- Wheel hub for a main leg of an unmanned aircraft that lands on paving at 15 m/s, about 3,400 rpm.
- Tyre: hollow rubber, 85 × 26. Its bore is 39.8 across over the middle 21 of its width and 42.8 beyond. It must be changeable by hand and must not creep off sideways.
- Axle: 4 across, fixed.
- Bearings: two plain flanged bushes, 5.5 outside, entering 5.25 from each face; flanges 9.5 across. The faces lie 24 apart.
- Load: 171 N upward and 85 N rearward, centred on the tyre.
- Keep it light, as the legs fold.
- Number: four a year.

A round part made four times a year is turned from bar; 6061-T6 is light and machines cleanly.

The tyre sits on a 41 mm seat, 1.2 mm over its free bore, so it grips by its own stretch. A 44 mm lip at each end, 1.5 mm high and wide, keeps it from walking off, yet rubber can be worked over it without splitting the hub.

Solid, the hub would be mostly dead weight. Both faces are hollowed on the mill to leave a 1.3 mm rim, a 9 mm boss and a central web of 2 mm. The load acts in the plane of that web, so it pushes and pulls the web and hardly bends it. Six 6 mm holes lighten it further. The 5.5 mm bore runs through in one pass, which keeps both bushes in line.

The part in CadQuery (millimetres):

```python
"""Main hub."""

import cadquery as cq

MAIN_HUB = (44, 24)
HUB_LIP, HUB_RIM, HUB_WEB, HUB_BOSS, HUB_HOLES, HUB_HOLE_D = 1.5, 1.3, 2, 9, 6, 6
BUSH_D = 5.5


def hub_dish(d):
    """Inner and outer radius of the recess in each face."""
    return HUB_BOSS / 2, d / 2 - HUB_LIP - HUB_RIM


def hub(d, width):
    inner, outer = hub_dish(d)
    dish = (
        cq.Workplane("XY")
        .workplane(offset=HUB_WEB / 2)
        .circle(outer)
        .circle(inner)
        .extrude((width - HUB_WEB) / 2)
    )
    return (
        cq.Workplane("XY")
        .cylinder(width, d / 2)
        .cut(cq.Workplane("XY").cylinder(width - 2 * HUB_LIP, d / 2))
        .union(cq.Workplane("XY").cylinder(width, d / 2 - HUB_LIP))
        .cut(dish)
        .cut(dish.mirror("XY"))
        .faces(">Z")
        .workplane(origin=(0, 0, 0))
        .hole(BUSH_D)
        .faces(">Z")
        .workplane(origin=(0, 0, 0))
        .polarArray((inner + outer) / 2, 0, 360, HUB_HOLES)
        .hole(HUB_HOLE_D)
    )


result = hub(*MAIN_HUB)
```
